Design the layer that insulates a 220 V heater foil from the earthed aluminium plate it heats. The plate's heat passes through it, 7 W/cm² over the tracks. With the plate at 300 °C, the foil may reach 450 °C.

Everything is measured from the plate's centre. The heated underside is flat, 154 mm square with 4 mm corners. Twelve M4 screws cross the layer, at (±50, ±50), (±50, ±17) and (±17, ±50). They move outwards with the plate, by up to 0.46 mm at the corners. Two probes with 8 mm hexagons, at (0, 0) and (−16, 0), and an 8 mm earth post at (0, −16) must seat on bare plate.

The foil is cemented to the other face. Its tracks reach 72.9 mm from the centre lines. They come no nearer than 6.15 mm to the centres of the screws, and 9.15 mm to those of the probes and the earth post. Its leads go away from the plate. Keep 3 mm of surface between track and any edge. The twelve screws are sprung, and press the stack with 130 N each, about 1,560 N in all. Order quantity: 300 a year.

This layer must block mains voltage and still let heat through, at up to 450 °C. That rules out polymer films; mica sheet does it, laser-cut flat.

Thickness is the main choice. At 0.5 mm, and about 0.3 W/mK, the drop is 70,000 × 0.0005 / 0.3 = 117 K, so the foil stays under 450 °C with the plate at 300 °C. At 1 mm it would be 233 K and the foil would overheat. The voltage peaks at 220 × 1.41 = 311 V, which 0.5 mm of mica holds easily.

The sheet fills the whole 154 mm face and so reaches 4.1 mm past the outermost track. The twelve screw holes are 5.5 mm. They leave 0.75 mm round an M4 screw, more than the 0.46 mm it moves, and 6.15 − 2.75 = 3.4 mm of surface to the nearest track. Three 11 mm holes let probes and earth post touch the plate, and keep 9.15 − 5.5 = 3.65 mm from the tracks. There are no holes for the leads, so the mica stays whole behind the live pads.

The model, in FreeCAD:

```python
"""Top mica."""

import FreeCAD as App
import Part
from FreeCAD import Vector

PLATE_R = 4
HEATER = 154
MOUNT_HOLE = 5.5
MICA_T = 0.5
LANE = 50
SCREW_PITCH = 34
CLUSTER = 16
PROBES, PLATE_EARTH = [(0, 0), (-CLUSTER, 0)], (0, -CLUSTER)
PROBE_HOLE = 11


def corners(w, h):
    return [(i * w / 2, j * h / 2) for i in (-1, 1) for j in (-1, 1)]


MOUNTS, CLAMPS = corners(2 * LANE, 2 * LANE), corners(2 * LANE, SCREW_PITCH) + corners(SCREW_PITCH, 2 * LANE)
thickness = MICA_T

layer = Part.makeBox(HEATER, HEATER, thickness, Vector(-HEATER / 2, -HEATER / 2, 0))
layer = layer.makeFillet(PLATE_R, [e for e in layer.Edges if e.BoundBox.ZLength > thickness / 2])

holes = [Part.makeCylinder(MOUNT_HOLE / 2, thickness + 2, Vector(x, y, -1)) for x, y in MOUNTS + CLAMPS]
holes += [Part.makeCylinder(PROBE_HOLE / 2, thickness + 2, Vector(x, y, -1)) for x, y in PROBES + [PLATE_EARTH]]

result = layer.cut(holes)
Part.show(result)
```
